- Guides the sliding rod of a small air cylinder; the rod is ground stainless steel, 9.98 mm.
- Sits in an aluminium cap. From the cap's inner face: recess 13.8 mm wide and 1 mm deep, then a 12 H7 bore with a 0.3 mm chamfer, then a groove of 12.5 mm from 5.2 to 6 mm. A rod seal starts at 6 mm.
- Side force up to 103 N, at up to 500 mm/s over a 10 mm stroke.
- The piston's elastic ring lands on the inner face, partly on this piece: 314 N at rest at 10 bar, more on impact.
- -20 to 80 °C, greased once. No copper, no PTFE.
- 10,000 needed a year.

Without bronze or PTFE, acetal is a good choice: it slides well on ground steel with one greasing. The pressure is low, 103 / (10 × 6) = 1.7 MPa. The bush is turned and bored in one chucking, because its wall sets the rod's play, 0.05 mm on the diameter once pressed in.

It presses in by 0.06 mm, which closes the bore by about as much. So it is bored to 10.09 mm, which pressing closes to 10.03 mm. Bored to 10.03 mm, it would close to 9.97 mm and grip the 9.98 mm rod. The model shows both the outside and the bore as turned. At -20 °C acetal shrinks about 0.04 mm more than the aluminium over 12 mm, so the press fit alone can't be trusted. A 12.4 mm barb at the far end snaps into the groove and holds it.

A 13.6 × 1 mm flange stops it flush with the cap's face and takes the piston's landing. About 20 mm² of it rests on metal, so 314 N gives at most 15 MPa at rest. The impact is to be tested.

The model, in build123d:

```python
"""Bush."""

from build123d import *

ROD = 10
CHAMFER = 0.3  # lead-in of the pieces that go into each other
ROD_D = ROD - 0.02  # f8
GUIDE_PLAY = 0.05  # on the diameter, of the rod in the bush
BUSH_SEAT, BUSH_L = 12, 6  # H7
BUSH_PRESS = 0.06
BUSH_D, BUSH_BORE = BUSH_SEAT + BUSH_PRESS, ROD_D + GUIDE_PLAY + BUSH_PRESS  # both as turned; pressing in closes the bore by about BUSH_PRESS
FLANGE_D = 13.6
FLANGE_T = 1
BARB_D, BARB_L, BARB_LAND, BARB_TIP = 12.4, 0.7, 0.15, 11.9  # holds the bush when cold has loosened it
BOTTOM = (Align.CENTER, Align.CENTER, Align.MIN)


def circles_at(part, *spots):
    """The round edges of a turned piece at each (diameter, z)."""
    return [e for e in part.edges().filter_by(GeomType.CIRCLE) for d, z in spots if abs(2 * e.radius - d) < 1e-4 and abs(e.arc_center.Z - z) < 1e-4]


barb_at = BUSH_L - BARB_L
with BuildPart() as bush:
    with BuildSketch(Plane.XZ):
        Polygon((0, 0), (BUSH_D / 2, 0), (BUSH_D / 2, barb_at), (BARB_D / 2, barb_at), (BARB_D / 2, barb_at + BARB_LAND),
                (BARB_TIP / 2, BUSH_L), (0, BUSH_L), align=None)
    revolve(axis=Axis.Z)
    Cylinder(FLANGE_D / 2, FLANGE_T, align=BOTTOM)
    Hole(BUSH_BORE / 2)
    chamfer(circles_at(bush, (BUSH_BORE, 0)), CHAMFER)

result = bush.part
```
